In a DNA extractor, 48 magnetic rods dip together into plastic sleeves with 0.55 mm of room a side. Design the frame that holds them. The datum is the midpoint between two dowels.
- Two arms above, at x = ±76, each with a 3 mm dowel and M4 threads 7 and 16 mm behind it.
- Rods hang in rows at x = ±27, ±108 and ±162, eight to a row at 9 mm pitch, from 16.5 to 79.5 mm in front. Each stem has an M3 end, a 3.95 mm spigot 2.5 mm long and a hexagonal collar, 5 mm across flats, that seats on the frame's lower face. The rod's tip is 52.3 mm below that face.
- Another frame closes to 2 mm below. From it, M4 plungers stand up 4.8 mm in every row, 7 mm in front.
- Its two rubber bumpers, at x = ±135 on the dowel line, take 212 N together if the motor stalls.
- Chamber walls: 23 mm behind, 95 mm in front.
- Ethanol vapour and 254 nm UV.
- 300 a year.

Six straight rows suggest a ladder: one bar per row between a front and a rear beam. The windows between the bars save 19,600 mm² x 8 mm, or 0.42 kg, that the lift would otherwise carry. It is milled from 8 mm 6061-T6, with 4.5 mm corner radii, and anodised black.

A thread alone would let a rod lean. So each has a 4 mm socket, 3 mm deep, that centres its spigot and takes side loads, and 5 mm of M3 thread behind. The spigot's 0.05 mm of play alone would still let the tip stray 0.05 / 2.5 x 52.3 = 1 mm, more than the sleeve's 0.55 mm. What keeps the rod upright is its collar, which the thread pulls flat against the frame, so that face must be flat and square to the threads. The bars are 10 mm wide, which leaves 3 mm beside each socket.

The frame below comes within 2 mm, so the M4 heads sink fully into counterbores 4.2 mm deep, and 5 mm holes let the plungers' ends in. One dowel has a round hole and the other a slot along x, so small errors in the arms' spacing do not jam it.

In a stall each bumper pushes with 106 N, 51 mm outside the arm's lug. The 12 x 8 mm rear beam sees 106 x 51 / (12 x 8² / 6) = 42 MPa, far below yield.

CAD program (FreeCAD, mm):

```python
"""Rod frame, drawn upside down: the face at z = 0 lies against the arms above.

The midpoint between the dowels is at x = 0, y = 141; +y points to the rear.
"""

import FreeCAD as App
import Part
from FreeCAD import Vector

UP = Vector(0, 0, 1)
DOWN = Vector(0, 0, -1)
SIDES = (-1, 1)
CLEAR = {3: 3.4, 4: 4.5, 5: 5.5}
SPOT_FACE = {3: 6.5, 4: 7.5}
DOWEL_SLIP = 3.03
LOOSE_M4 = 5
WELL_PITCH = 9
NEST_PITCH = 135
NEST_Y = 93
NESTS = [k * NEST_PITCH for k in (-1, 0, 1)]
WELL_ROWS = [(k - 3.5) * WELL_PITCH for k in range(8)]
ROWS = [x + s * 3 * WELL_PITCH for x in NESTS for s in SIDES]
RODS = [(x, NEST_Y + y) for x in ROWS for y in WELL_ROWS]
FRAME_T, FRAME_BAR, FRAME_REAR = 8, (135, 147), 162
ROD_FRONT = 54
SLOT_END = NEST_Y + 40
DETENT_Y = SLOT_END + 1
DETENTS = [(x, DETENT_Y) for x in ROWS]
ROD_SOCKET = (4, 3)
ARM_X = 76
FRAME_SCREWS = [(s * ARM_X, y) for s in SIDES for y in (148, 157)]
FRAME_DOWELS = [(s * ARM_X, sum(FRAME_BAR) / 2) for s in SIDES]


def holes(shape, points, way, d, depth):
    return shape.cut([Part.makeCylinder(d / 2, depth, Vector(*p), way) for p in points])


def at_z(z, spots):
    return [(x, y, z) for x, y in spots]


def panel(xs, ys):
    """A plate as thick as the frame, from edge to edge."""
    return Part.makeBox(xs[1] - xs[0], ys[1] - ys[0], FRAME_T, Vector(xs[0], ys[0], 0))


def slot(x, y, length, width):
    """A slot along x, as thick as the frame, centred on x, y."""
    r = width / 2
    left, right = x - length / 2 + r, x + length / 2 - r
    a, b = Vector(left, y - r, 0), Vector(right, y - r, 0)
    c, d = Vector(right, y + r, 0), Vector(left, y + r, 0)
    wire = Part.Wire([
        Part.LineSegment(a, b).toShape(),
        Part.Arc(b, Vector(right + r, y, 0), c).toShape(),
        Part.LineSegment(c, d).toShape(),
        Part.Arc(d, Vector(left - r, y, 0), a).toShape(),
    ])
    return Part.Face(wire).extrude(Vector(0, 0, FRAME_T))


def ladder(bar, front):
    """A frame with one bar for each row of rods and two lugs for the arms."""
    frame = panel((ROWS[0] - bar / 2, ROWS[-1] + bar / 2), (front, FRAME_BAR[1]))
    frame = frame.multiFuse([
        panel((s * ARM_X - 8, s * ARM_X + 8), (FRAME_BAR[0], FRAME_REAR)) for s in SIDES
    ])
    frame = frame.cut([
        panel((a + bar / 2, b - bar / 2), (front + 9, FRAME_BAR[0]))
        for a, b in zip(ROWS, ROWS[1:])
    ]).removeSplitter()
    corners = [e for e in frame.Edges if e.BoundBox.ZLength > FRAME_T / 2]
    frame = frame.makeFillet(4.5, corners)
    frame = holes(frame, FRAME_DOWELS[:1], UP, DOWEL_SLIP, FRAME_T)
    frame = frame.cut(slot(*FRAME_DOWELS[1], DOWEL_SLIP + 2, DOWEL_SLIP))
    frame = holes(frame, FRAME_SCREWS, UP, CLEAR[4], FRAME_T)
    return holes(frame, at_z(FRAME_T, FRAME_SCREWS), DOWN, SPOT_FACE[4], 4.2)


frame = ladder(10, ROD_FRONT)
frame = holes(frame, RODS, UP, 3, FRAME_T)
frame = holes(frame, at_z(FRAME_T, RODS), DOWN, *ROD_SOCKET)
frame = holes(frame, DETENTS, UP, LOOSE_M4, FRAME_T)  # room for the plungers' ends

result = frame
Part.show(result)
```
